- Job: a cross frame between the bow and the mast of a 1.2 m sailboat, carrying a row of mast sockets at two heights.
- Place: fore face at station 292 mm; heights from the deck's top, with its underside at -3.5. The hull's bottom is at about -275 here, and the hull widens aft.
- Under the deck: a king plank 44 × 6 mm on the centre line, and an edge strip 10 wide × 12 high at each side.
- Socket plate: 48 wide, 6 thick, top at -130, passing through.
- Bow web: 3 thick, underside at -70, arriving from ahead with two tenons 10 wide, 84 mm to each side.
- Loads in a gust: 240 N sideways at the plank, 190 N the other way at the socket plate.
- Leads and bilge water must pass. Keep it light.
- Quantity: 10 a year.

Two opposite side loads, about 125 mm apart, make this a ring rather than a bulkhead. I cut it by laser from 6 mm plywood and varnish it.

The outline follows the hull at the narrower fore face. The flare is mild enough here for epoxy to fill the gap behind it, so no bevel is needed. A large opening from -27.5 to -130 leaves a rim about 24 mm wide at the sides; its corners have a 10 mm radius.

Below it a deep panel runs on to -225 and carries the socket plate in a notch 48.4 wide and 6 deep. Three holes, of 44 and twice 30 mm, lighten the panel. It stops nearly 50 mm above the hull's bottom, so bilge water runs underneath.

The top is notched for plank and strips. Two mortises, 10.4 by 4.5 mm, take the web's tenons; the web lies on their floors, and epoxy fills the space above.

The model, in CadQuery:

```python
"""Fore frame, the second of the boat's six (k = 1). It lies flat: x to starboard, y up from the deck's top, z aft from the fore face."""

import cadquery as cq

DEPTH = 600
DECK_SLOPE = 3  # the deck falls aft; the waterline is level, 410 above the keel's foot
AFLOAT = cq.Location((0, 0, DEPTH), (0, 1, 0), DECK_SLOPE)
DECK_CORE, DECK_SKIN = 3, 0.25  # plywood, with 200 g/m2 glass cloth in epoxy on each face
DECK_T = DECK_CORE + 2 * DECK_SKIN
SKIN = 0.5
LAMINATE = 0.8
GLUE = 0.1  # bond line
SHELL = SKIN + GLUE + LAMINATE
LAP = 5  # the lines run so far past the centre plane, where each half is trimmed
LINES = [
    (625, -22, 790, 1715, 178, 0.29),
    (560, 8, 790, 1715, 175, 0.29),
    (505, 34, 790, 1680, 172, 0.29),
    (462, 55, 780, 1560, 164, 0.29),
    (430, 70, 755, 1370, 150, 0.30),
    (406, 82, 720, 1195, 133, 0.31),
    (385, 93, 685, 1095, 111, 0.30),
    (365, 124, 650, 1012, 85, 0.28),
    (345, 190, 605, 940, 61, 0.22),
    (320, 262, 565, 888, 45, 0.13),
    (285, 314, 545, 864, 38, 0.05),
    (235, 354, 552, 856, 35, 0.01),
    (170, 397, 572, 856, 34, 0),
    (105, 440, 600, 856, 33, 0),
    (55, 473, 622, 856, 32, 0),
    (22, 494, 636, 856, 31, 0),
    (6, 506, 644, 856, 23, 0),
    (0.7, 511, 647, 856, 9, 0),
    (-0.4, 514, 649, 856, -4, 0),
]
PLY = 6
FLOOR_Z = -130  # the ledge in the three middle frames
FRAME_RIM = 24
BOW_WEB_Z = -70
BOW_WEB_TENON = 10
BOW_WEB_TENON_Y = 84
MORTISE_H = 0.75 * PLY  # as narrow as the laser pierces; the web lies on its floor, and epoxy fills the rest
STRIP_W = 10
STRIP_H = 12
PLANK_W = 44
PLATE_W = 48


def faired(rows, v):
    """The row at v on a fair curve that the rows steer."""
    k = min(max(int(v), 0), len(rows) - 2)
    t = v - k
    before = rows[k - 1] if k else [2 * a - b for a, b in zip(rows[0], rows[1])]
    after = rows[k + 2] if k + 2 < len(rows) else [2 * a - b for a, b in zip(rows[-1], rows[-2])]
    weights = ((1 - t) ** 3 / 6, (3 * t**3 - 6 * t * t + 4) / 6, (-3 * t**3 + 3 * t * t + 3 * t + 1) / 6, t**3 / 6)
    return [sum(w * x for w, x in zip(weights, column)) for column in zip(before, rows[k], rows[k + 1], after)]


def hull_point(u, v):
    """The skin on level line v, from u = 0 at its fore end to 1 at its aft end."""
    z, fore, widest, aft, half, entry = faired(LINES, v)
    run = (8 * (widest - fore) / (aft - fore) - 1) / 3 - entry
    along = 3 * entry * u * (1 - u) ** 2 + 3 * run * u * u * (1 - u) + u**3
    return cq.Vector(fore + (aft - fore) * along, 4 * (half + LAP) * u * (1 - u) - LAP, z)


def under_skin(u, v, depth):
    p, step = hull_point(u, v), 0.001
    return p - (hull_point(u + step, v) - p).cross(hull_point(u, v + step) - p).normalized() * depth


def hull_body(depth):
    """The starboard half of the hull as a solid, that far under its skin, before it is trimmed."""
    last, sections = len(LINES) - 1, []
    for level in range(3 * last + 1):
        points = [under_skin(k / 14, level / 3, depth) for k in range(15)]
        if level in (0, 3 * last):
            points = [cq.Vector(p.x, p.y, points[7].z) for p in points]
        a, b = points[0], points[-1]
        back = [b, cq.Vector(b.x + 4 * LAP, -4 * LAP, b.z), cq.Vector(a.x - 4 * LAP, -4 * LAP, a.z), a]
        edges = [cq.Edge.makeSpline(points, parameters=list(range(15)))]
        edges += [cq.Edge.makeLine(p, q) for p, q in zip(back, back[1:])]
        sections.append(cq.Wire.assembleEdges(edges))
    return cq.Solid.makeLoft(sections).moved(AFLOAT.inverse)


def hull_side(body, x, top, bottom):
    """Points up the starboard side of the hull's section between two heights, laid flat."""
    corners = [cq.Vector(x, y, z) for y, z in ((0, top), (200, top), (200, bottom), (0, bottom))]
    window = cq.Face.makeFromWires(cq.Wire.makePolygon(corners, close=True))
    half = body.intersect(window).Faces()[0]
    side = max((e for e in half.Edges() if e.geomType() == "BSPLINE"), key=lambda e: e.Length())
    count = int(side.Length() / 12) + 4
    points = [(p.y, p.z) for p in side.positions([k / count for k in range(count + 1)])]
    return points if points[0][1] < points[-1][1] else points[::-1]


def mirrored(points):
    """The same points to port, from the top down."""
    return [(-x, y) for x, y in reversed(points)]


def corner(side, y, radius):
    """Where a round with its centre at height y touches the side, and the centre's x."""
    low, high = 0.0, 1.0
    for _ in range(50):
        t = (low + high) / 2
        along = side.tangentAt(t)
        centre = side.positionAt(t) + cq.Vector(-along.y, along.x, 0) * radius
        if centre.y < y:
            low = t
        else:
            high = t
    return t, centre.x


def rounded_opening(points, radius):
    """The outline between the side and its mirror image, with round corners."""
    bottom, top = points[0][1], points[-1][1]
    side = cq.Edge.makeSpline([cq.Vector(x, y, 0) for x, y in points])
    start, low_x = corner(side, bottom + radius, radius)
    end, high_x = corner(side, top - radius, radius)
    count = 2 * len(points)
    starboard = [(p.x, p.y) for p in side.positions([start + (end - start) * k / count for k in range(count + 1)])]
    port = mirrored(starboard)
    a, b = side.tangentAt(start), side.tangentAt(end)
    return (
        cq.Workplane("XY")
        .moveTo(-low_x, bottom)
        .lineTo(low_x, bottom)
        .tangentArcPoint(starboard[0], relative=False)
        .spline(starboard[1:], tangents=[(a.x, a.y), (b.x, b.y)], includeCurrent=True)
        .tangentArcPoint((high_x, top), relative=False)
        .lineTo(-high_x, top)
        .tangentArcPoint(port[0], relative=False)
        .spline(port[1:], tangents=[(b.x, -b.y), (a.x, -a.y)], includeCurrent=True)
        .tangentArcPoint((-low_x, bottom), relative=False)
        .close()
    )


x, bottom, sill = 292, -225, FLOOR_Z

hull = hull_body(SHELL + GLUE / 2)
strip_edge = max(p[0] for p in hull_side(hull, x, -DECK_T - STRIP_H, -DECK_T - STRIP_H - 1)) - STRIP_W - 0.5

starboard = hull_side(hull, x, -DECK_T, bottom)
port = mirrored(starboard)
opening = rounded_opening(hull_side(hull_body(FRAME_RIM), x, -DECK_T - FRAME_RIM, sill), 10).extrude(PLY)

plate = (
    cq.Workplane("XY")
    .spline(starboard)
    .lineTo(*port[0])
    .spline(port[1:], includeCurrent=True)
    .close()
    .extrude(PLY)
    .cut(opening)
    # deck strips
    .pushPoints([(side * (strip_edge + 15), -DECK_T - STRIP_H + 15) for side in (-1, 1)])
    .rect(30, 30)
    .cutBlind(PLY)
    # king plank
    .pushPoints([(0, -DECK_T)])
    .rect(PLANK_W + 0.4, 2 * PLY)
    .cutBlind(PLY)
    # notch in the sill
    .pushPoints([(0, sill)])
    .rect(PLATE_W + 0.4, 2 * PLY)
    .cutBlind(PLY)
    # floor holes
    .pushPoints([(0, -178)])
    .circle(44 / 2)
    .cutBlind(PLY)
    .pushPoints([(-48, -163), (48, -163)])
    .circle(30 / 2)
    .cutBlind(PLY)
    # for the bow web's two aft tenons
    .pushPoints([(side * BOW_WEB_TENON_Y, BOW_WEB_Z - GLUE + MORTISE_H / 2) for side in (-1, 1)])
    .rect(BOW_WEB_TENON + 0.4, MORTISE_H)
    .cutBlind(PLY)
)

result = plate
```
